Purified water in a clear bottle grows algae in daylight. The bottle stands in an instrument's open rear bay, and this part shades it from behind. It also carries the connections to an outside water cooler.
- x is measured from the middle, y from the cabinet's front face, z from the bench.
- The bottle is 101 mm wide and stands at x -140 on z 45. Its back is at y 711.5, 1 litre fills it to about z 190, and its cap's lower edge is at z 251. The cap must stay within reach from behind.
- The part is held on the side covers' rear flanges: outer faces at y 714.5, M3 threads at x ±250, z 70 and 215. The covers' outer sides are at x ±266.5.
- Two couplings with M12 threads sit at x 200, z 175 and 215.
- Staff wipe it with 70% ethanol.
- Yearly need: 200.

The shield has to block light, hold two couplings and bridge the gap between two flanges. A flat steel sheet of 1.5 mm does this without any bend, so laser cutting is the only forming step.

Its height follows from the bottle. It runs from z 45 to 240, which is 50 mm above the water and 11 mm below the cap, so a hand still gets to the cap. Light that falls in steeply from above is not stopped.

The sheet is 527 mm wide and ends 3 mm inside the covers' outer sides. It lies on the outside of their flanges, which leaves 3 mm to the bottle's back. The corners are rounded to 4 mm, since staff wipe over them.

Two 12.2 mm holes take the couplings. The four screw holes are 4.2 mm for M3, because the flanges belong to two separate bent covers and their threads won't line up exactly.

The model, in CadQuery:

```python
"""Light shield."""

import cadquery as cq

LOOSE = {3: 4.2, 4: 5.5}  # where bent sheets or castings meet


def pm(half, middle=0):
    return middle - half, middle + half


def grid(us, vs):
    return [(u, v) for u in us for v in vs]


BACK = 716
COVER_X = 266.5
COVER_T = 1.5
FOOT_H = 20
BASE_T = 25
FLOOR = FOOT_H + BASE_T
REAR_COVER_SCREWS = grid(pm(250), (70, 215))
CHILLER_AT = grid([200], (175, 215))


def make_light_shield():  # shades the bottle against algae
    return (
        cq.Workplane("XZ", origin=(0, BACK, 0))
        .center(0, (FLOOR + 240) / 2)
        .rect(2 * (COVER_X - 3), 240 - FLOOR)
        .extrude(COVER_T)
        .edges("|Y")
        .fillet(4)
        .faces("<Y")
        .workplane(origin=(0, 0, 0))
        .pushPoints(REAR_COVER_SCREWS)
        .hole(LOOSE[3])
        .pushPoints(CHILLER_AT)
        .hole(12.2)
    )


result = make_light_shield()
```
